This part spreads a robot's two gripping fingers across the front of its lift carriage. Measured along it from the carriage's middle, the carriage has two 6-32 screws at 8 mm left and right, the finger supports are centred 112 mm to the right and 64 mm to the left, and two small brackets sit 32 mm to either side, each of these four again with two screws 8 mm left and right of its centre. A stalled finger pushes outward, along the bar, with 14 N at a point about 250 mm below it and 92 mm ahead of it; the fingers are not meant for ramming, weight on the lift should stay low, and one is needed a year.

Every screw position falls on a 16 mm grid with holes 8 mm to either side. So the bar is a flat strip with a hole pattern, and it needs no bend.

I cut it by laser from 3 mm aluminium 5052-H32, 27 mm high. The end stations are 176 mm apart and the half-round ends bring it to 203 mm. The 8 mm holes every 16 mm have small holes round them, eight at every fourth station, which leaves room to move brackets later.

The grip force bends the strip on edge, where it is stiff: 14 N x 250 mm = 3,500 N mm. At the weakest station, through three holes, the section modulus is 248 mm³, so the stress is about 14 MPa. The same force also bends the strip flatwise, where it is weak: 14 N x 92 mm = 1,290 N mm. That way the section has only 11.6 mm x (3 mm)² / 6 = 17.4 mm³, which gives 74 MPa, and 88 MPa with the bending on edge. 5052-H32 may yield from about 160 MPa, so the strip springs back after a stall. A 2 mm strip would come to 188 MPa, about 28 MPa over, and could stay bent. The third millimetre adds 12 g, which makes 35 g, and it takes screws 3/8 inch long at the carriage and the two small brackets. The strip is soft in twist, and a hard push backward on a fingertip will bend it. I accept that for the low weight, since ramming is ruled out.

The model, in build123d:

```python
"""Crossbar. X runs along it to the robot's left from the carriage's middle, Y up, Z forward from its rear face."""

import math
from functools import cache
from build123d import *

Z = Vector(0, 0, 1)
RIGHT, LEFT = -1, 1
PITCH = 16
LARGE_HOLE = 8
SMALL_HOLE = 3.7  # clears a 6-32 screw
RING = 8  # radius of the circle of small holes
SHEET = 3  # at 2 a stalled finger could leave the strip bent flatwise
FLAT_W = 27
WRIST_Y = {RIGHT: -7 * PITCH, LEFT: 4 * PITCH}  # the fingers' supports and pivots, along X here: 176 apart, so that the opening fingers never pinch a 152 mm cube


def polar(radius, angle):
    return (radius * math.cos(math.radians(angle)), radius * math.sin(math.radians(angle)))


def pattern(first, last, every=4, origin=0):
    """The TETRIX holes along X from station first to station last, with a rosette at every fourth."""
    large, small = [], set()
    for k in range(first, last + 1):
        count = 8 if k % every == 0 else 4 if every == 4 and k % 2 == 0 else 2
        large.append((origin + k * PITCH, 0))
        for i in range(count):
            u, v = polar(RING, 360 * i / count)
            small.add((round(origin + k * PITCH + u, 6), round(v, 6) + 0))
    with BuildSketch() as holes:
        with Locations(*large):
            Circle(LARGE_HOLE / 2)
        with Locations(*sorted(small)):
            Circle(SMALL_HOLE / 2)
    return holes.sketch


def flat(first, last, every=4):
    with BuildPart() as piece:
        with BuildSketch():
            with Locations(((first + last) * PITCH / 2, 0)):
                SlotCenterToCenter((last - first) * PITCH, FLAT_W)
        extrude(amount=SHEET)
        extrude(pattern(first, last, every), amount=SHEET, dir=Z, mode=Mode.SUBTRACT)
    return piece.part


@cache
def make_crossbar():
    return flat(WRIST_Y[RIGHT] // PITCH, WRIST_Y[LEFT] // PITCH)


result = make_crossbar()
```
